Coil for one tooth of a twelve-tooth, ten-pole servo motor; 60,000 a year.

- Four in series make a phase, in star. Target: 98 V between phases at 1000 rpm, within 10%, from 0.65 mWb a pole and a winding factor of 0.933.
- Current: 3.7 A continuous, 22 A for seconds. Class F.
- Datum: motor axis, with radii along the tooth; heights from the stack's rear face.
- Tooth: 7 mm wide, 70 mm long, lined 0.25 mm thick. The liner stands 3 mm out at both ends, and rounded caps carry the wire there.
- Radial room: 29.2 to 39.6. The slot's floor is square to the slot's centre line, so it leans 15° toward the coil; its lined face is 38.9 mm from the axis.
- The next tooth is 30° away; keep 2 mm of air to its coil.
- Both ends go through a board 17 to 18.6 mm behind the stack.

At 1000 rpm the field turns over at 83 Hz. The target of 57 V a phase then asks for 57/(4.44 × 83 × 0.933 × 0.00065), about 250 turns, or 63 a coil. Sixty fit, which gives 93 V, 5% low and inside the band.

I wind enamelled copper, 0.7 mm bare and 0.74 mm over the enamel, in six layers of 13, 12, 12, 12, 7 and 4 turns. The count drops outward because the slot narrows toward the bore; the last layer keeps 2 mm to the next coil. The outer two layers also stand two places back from the yoke, since the leaning floor would otherwise press their wire into the liner.

Each turn is two straights and two half circles over the caps. Crossings between turns all lie at the rear, so the front end stays short. Both ends leave rearward, and stand 1 mm out of the board for soldering. The coil has about 0.51 ohm.

The part in CadQuery (millimetres):

```python
"""Coil."""

import cadquery as cq

SHEET, SHEETS = 0.5, 140
STACK = SHEET * SHEETS
TOOTH_W = 7
LINER_T = 0.25
LINER_OVER = 3
REAR_CAP_H = 17
WIRE = 0.74
WIRE_PITCH, FIRST_TURN = 0.76, 38.75
LAYERS = ((0, 12), (12, 1), (1, 12), (12, 1), (2, 8), (5, 2))  # first and last place of each, from the yoke inward: 60 turns, with 2 of air to the next coil
CROSSOVER = 0.84  # what each layer's crossings add at the rear end
BOARD_T = 1.6


def coil_turns():
    """Each turn as (distance from the motor's axis, half width, layer): the layers run inward and outward in turn."""
    turns = []
    for layer, (first, last) in enumerate(LAYERS):
        step, half = 1 if last > first else -1, TOOTH_W / 2 + LINER_T + WIRE / 2 + layer * WIRE_PITCH
        turns += [(FIRST_TURN - k * WIRE_PITCH, half, layer) for k in range(first, last + step, step)]
    return turns


def coil_runs():
    """The straight runs of the wire as (start, end), from lead to lead; half circles join them. The stack's rear face is z = 0."""
    turns = coil_turns()
    front, lead = STACK + LINER_OVER, -REAR_CAP_H - BOARD_T - 1
    # A crossing to another place rides over the layer below; one that only climbs lies halfway between the two
    levels = [(a[2] + b[2]) / 2 if a[0] == b[0] else b[2] for a, b in zip(turns, turns[1:])]
    rear = [lead, *(-LINER_OVER - CROSSOVER * level for level in levels), lead]
    runs = []
    for k, (x, y, _) in enumerate(turns):
        runs += [
            (cq.Vector(x, y, rear[k]), cq.Vector(x, y, front)),
            (cq.Vector(x, -y, front), cq.Vector(x, -y, rear[k + 1])),
        ]
    return runs


runs = coil_runs()
edges = [cq.Edge.makeLine(*runs[0])]
for (start, end), (after, after_end) in zip(runs, runs[1:]):
    middle = (end + after) * 0.5 + (end - start).normalized() * ((after - end).Length / 2)
    edges.append(cq.Edge.makeThreePointArc(end, middle, after))
    edges.append(cq.Edge.makeLine(after, after_end))
wire = cq.Wire.assembleEdges(edges)

coil = (
    cq.Workplane("XY", origin=runs[0][0].toTuple())
    .circle(WIRE / 2)
    .sweep(wire, transition="transformed")
)

result = coil
```
